- Holds a slide-in module of three 5.25-inch devices in its housing; lifted by a finger, it lets the module out forward.
- Datum: top face of the housing's deck, middle of the bay, front panel's face; y back, z up, in mm.
- Fixing points on the deck: M3 threads at x = ±20, y = 112, in collars 4 mm across that stand 1.1 mm up.
- Deck window: x ±10.5, y 147 to 155.
- Module's roof: 1 mm sheet, top face at z = -1.3, with a window x ±10.7, y 147 to 153.6. The module is pushed in toward +y and must latch by itself.
- Load: module of up to 3 kg with the server tipped on its face, 30 N.
- Headroom 37 mm. Indoors, up to 50 °C. 4,000 a year.

A single moulding in PC-ABS V0 can be spring, tooth and finger grip at once, and it comes from a mould without side cores.

The tooth is 20 mm wide and reaches 2.6 mm down, right through the module's 1 mm roof. Its upright rear face takes the 30 N on 20 mm², or 1.5 MPa. Its front face slopes, so the module lifts it on the way in.

To clear the roof the tooth rises 1.3 mm. The spring is a plate 58 mm wide and 1.6 mm thick. It bends mainly in the 17 mm between the 3 mm thick screw pad and the ribs, at a strain of about 0.3%, and needs roughly 5 N.

A rim 11 mm high at the free end gives the finger something to lift. The screw holes are 4.3 mm, so the latch drops over the deck's collars and lies flat.

CAD program (FreeCAD, mm):

```python
"""Bay latch."""

import math

import FreeCAD as App
import Part
from FreeCAD import Vector

DRAFT = 1


def outline(center, length, width, radius):
    """Closed wire of a rectangle around center, with rounded corners if radius > 0."""
    x, y, z = center
    a = length / 2 - radius
    b = width / 2 - radius
    corners = [
        Vector(x + a, y + b, z),
        Vector(x - a, y + b, z),
        Vector(x - a, y - b, z),
        Vector(x + a, y - b, z),
    ]
    if radius == 0:
        return Part.makePolygon(corners + [corners[0]])

    arcs = [
        Part.makeCircle(radius, corner, Vector(0, 0, 1), 90 * i, 90 * (i + 1))
        for i, corner in enumerate(corners)
    ]
    edges = []
    for i, arc in enumerate(arcs):
        start = arc.Vertexes[-1].Point
        end = arcs[(i + 1) % 4].Vertexes[0].Point
        edges += [arc, Part.LineSegment(start, end).toShape()]
    return Part.Wire(edges)


def drafted_block(center, length, width, height, radius=0):
    """Block standing on center, its sides leaning in by DRAFT degrees."""
    inset = height * math.tan(math.radians(DRAFT))
    bottom = outline(center, length, width, radius)
    top = outline(
        center + Vector(0, 0, height),
        length - 2 * inset,
        width - 2 * inset,
        radius - inset if radius > 0 else 0,
    )
    return Part.makeLoft([bottom, top], True, True)


plate = drafted_block(Vector(0, 134, 0), 58, 56, 1.6, 4)
pad = drafted_block(Vector(0, 112, 1.6), 54, 10, 3 - 1.6, 3)

# rim and ribs for the finger
rim = drafted_block(Vector(0, 160.4, 1.6), 57, 1.6, 11 - 1.6)
ribs = [drafted_block(Vector(3.8 * i, 147, 1.6), 1.3, 26, 8 - 1.6) for i in range(-3, 4)]
side_ribs = [drafted_block(Vector(x, 147, 1.6), 1.6, 26, 8 - 1.6) for x in (-55 / 2, 55 / 2)]

# the tooth that holds the module, with its lead-in
profile = Part.makePolygon(
    [
        Vector(-10, 147.8, 0),
        Vector(-10, 151.6, -2.6),
        Vector(-10, 153, -2.6),
        Vector(-10, 153, 0),
        Vector(-10, 147.8, 0),
    ]
)
tooth = Part.Face(profile).extrude(Vector(20, 0, 0))

latch = plate.multiFuse([pad, rim] + ribs + side_ribs + [tooth])

for x in (-20, 20):
    latch = latch.cut(Part.makeCylinder(4.3 / 2, 3, Vector(x, 112, 0)))

result = latch.removeSplitter()
Part.show(result)
```
